A small motor stands shaft-down on a deck of 2.2 mm foam board, and its boss would crush the board if it sat there directly. Design the part between them. Zero is the deck's top, on the shaft's axis.

- Deck: its opening is 15.9 mm round, with flats 10.9 mm apart at front and rear and 1.5 mm corners.
- Motor: its front face must sit at +1.0 mm. The can is 20.1 mm round with flats 15.1 mm apart, also at front and rear. Its boss is 6.1 mm across and points down 1.6 mm, round a 2 mm shaft.
- Angle: the can must stay within 1 degree, at up to 3.5 mN m.
- Load: 3.5 N sideways, going round 150 times a second.
- Room: a spinning hub starts at -3.0 mm. The can's rear flat is free up to 15 mm above its front face.

It is pressed together once, at the factory. 50,000 a year.

Spreading the load is the main job. A spigot fills the deck's opening, 0.1 mm oversize all round, and ends level with the deck's underside, 0.8 mm above the hub. It bears over 11.1 mm of width and, below the flange, 1.7 mm of height before its 0.5 mm lead-in. That is 19 mm² and 0.19 MPa.

A flange 1 mm thick, 0.8 mm wider than the spigot all round, rests on the deck and sets the motor's height.

The bore is 6.0 mm, 0.1 mm tight on the boss. For the angle, a lip 12 mm wide and 3 mm high stands behind the can's rear flat with 0.05 mm of play. Over half the lip's width that allows 0.05/6, about half a degree.

Acetal takes both press fits without cracking, and moulding gives the close bore. Two blind pockets from below leave walls of about 1.2 mm beside the bore and the outer edge. That evens the cooling only in part: the four corners between the pockets stay solid over the full 3.2 mm of height, against 1 mm in the flange. They cool last and may sink or pull the bore slightly out of round, so the bore is to be gauged on the first mouldings.

The model, in CadQuery:

```python
"""Motor seat. z = 0 is the lower deck's top."""

import math

import cadquery as cq

BOARD = 2.2
BREAK = 0.3  # chamfer at the bore's mouth
LOWER_TOP = 68  # height of this deck's top in the whole product
DECK_GAP = 26  # up to a second deck, which the motor's rear meets; takes the motor and the flange of its seat
UPPER_UNDER = LOWER_TOP + DECK_GAP
MOTOR_D, MOTOR_FLATS, MOTOR_L = 20.1, 15.1, 25
MOTOR_Z = UPPER_UNDER - MOTOR_L
CAN_BLEND = 1.5
SEAT_FLANGE_H = MOTOR_Z - LOWER_TOP
SEAT_FLANGE_INSET, SEAT_INSET = 1.2, 2  # of flange and spigot from the can's outline
SEAT_BORE, SEAT_LEAD_IN = 6, 0.5
SEAT_LIP_W, SEAT_LIP_T, SEAT_LIP_H, SEAT_LIP_PLAY = 12, 1.5, 3, 0.05  # along the can's rear flat
SEAT_POCKET_D, SEAT_POCKET_X, SEAT_POCKET_H = 2.6, 5.5, 1.8


def can(height, inset=0):
    r = MOTOR_D / 2 - inset
    y = MOTOR_FLATS / 2 - inset
    x = math.sqrt(r**2 - y**2)
    return (
        cq.Workplane("XY")
        .moveTo(-x, -y)
        .lineTo(x, -y)
        .threePointArc((r, 0), (x, y))
        .lineTo(-x, y)
        .threePointArc((-r, 0), (-x, -y))
        .close()
        .extrude(height)
        .edges("|Z")
        .fillet(CAN_BLEND)
    )


lip_y = MOTOR_FLATS / 2 + SEAT_LIP_PLAY
flange = can(SEAT_FLANGE_H, SEAT_FLANGE_INSET).union(
    cq.Workplane("XY").box(SEAT_LIP_W, lip_y + SEAT_LIP_T, SEAT_FLANGE_H, centered=(True, False, False))
)
spigot = can(-BOARD, SEAT_INSET).faces("<Z").edges().chamfer(SEAT_LEAD_IN)
lip = (
    cq.Workplane("XY", origin=(0, lip_y, SEAT_FLANGE_H))
    .box(SEAT_LIP_W, SEAT_LIP_T, SEAT_LIP_H, centered=(True, False, False))
    .edges(">Z and <Y")
    .chamfer(SEAT_LEAD_IN)
)
pockets = (
    cq.Workplane("XY", origin=(0, 0, -BOARD))
    .pushPoints([(-SEAT_POCKET_X, 0), (SEAT_POCKET_X, 0)])
    .circle(SEAT_POCKET_D / 2)
    .extrude(SEAT_POCKET_H)
)

result = (
    flange.union(spigot)
    .union(lip)
    .copyWorkplane(cq.Workplane("XY", origin=(0, 0, SEAT_FLANGE_H)))
    .cskHole(SEAT_BORE, SEAT_BORE + 2 * BREAK, 90)  # 0.1 tight on the 130 motor's boss
    .cut(pockets)  # thin the body at its two sides
)
```
